Sand must stay out of a rover's axle bearings. A rubber lip seal stands still in the housing, and this sleeve turns inside it on the axle.

1. The axle is 15 mm in diameter, and the sleeve slides on by hand.
2. The seal is 20 × 26 × 4 mm. It sits from 2.5 to 6.5 mm, measured from the bearing's face.
3. The sleeve fills the 25 mm between the bearing's inner ring and the wheel's hub. The wheel's screw clamps all three with up to 6 kN.
4. Speed 75 rpm, with dust and grit at the lip.
5. The sleeve is replaced when worn, without changing the axle.
6. Eight a year.

Grit caught under the lip cuts a groove into soft metal. The track therefore has to be hard, and it must not rust while the rover stands. Stainless 420 gives both: I turn the sleeve, harden it to about 48 HRC, and grind the outside to 20 mm where the lip runs.

Hardening can move the bore by more than its 0.02 mm of play, and an ordinary reamer won't cut steel this hard. I therefore turn the bore 0.2 mm under size and grind it to 15.02 mm after hardening, so the sleeve slides on and off the axle by hand. It needs no key, since the clamped faces carry it round.

The length of 25 mm passes the clamping force from hub to bearing. At the hub, with a 0.5 mm chamfer, the end face has about 106 mm², so 6 kN gives 57 MPa. The same chamfer is too small to lead the sleeve into the seal: it would leave the end 19 mm wide, where a 20 mm shaft should start at 18 mm, and its edge could cut the lip. The bearing's end, which goes onto the axle first and enters the seal, therefore has a chamfer at 30° to the axis, 1.7 mm long and down to 18 mm, and I polish its edges round after grinding. That stops short of the seal, and the end face keeps 77 mm², which 6 kN loads to 78 MPa.

The model, in CadQuery:

```python
"""Seal sleeve. The seal runs on it, and the wheel's screw clamps it between hub and bearing."""

import cadquery as cq

LEAD_IN = 0.5  # chamfer on the outer edge at the hub; the bore is cut plain
BEAD_WIDTH = 80
WHEEL_Y = 180
LIP_T = 4
DISC_T = 6
DISC_HUB = 38
AXLE_D = 15
SLEEVE_START = 167

SEAL_SLEEVE = (20, WHEEL_Y + BEAD_WIDTH / 2 + LIP_T + DISC_T - DISC_HUB - SLEEVE_START)  # (diameter, length)
SEAL_ENTRY = [(9, 0), (11, 3.4), (11, 0)]  # (radius, z), cut off the end that enters the seal: 18 mm wide at z = 0, 20 mm at z = 1.7; its edges are polished round

diameter, length = SEAL_SLEEVE
entry = cq.Workplane("XZ").polyline(SEAL_ENTRY).close().revolve(360, (0, 0, 0), (0, 1, 0))

tube = (
    cq.Workplane("XY")
    .circle(diameter / 2)
    .extrude(length)
    .faces(">Z")
    .edges()
    .chamfer(LEAD_IN)
    .cut(entry)
    .faces(">Z")
    .workplane(origin=(0, 0, length))
    .hole(AXLE_D + 0.02)
)

result = tube
```
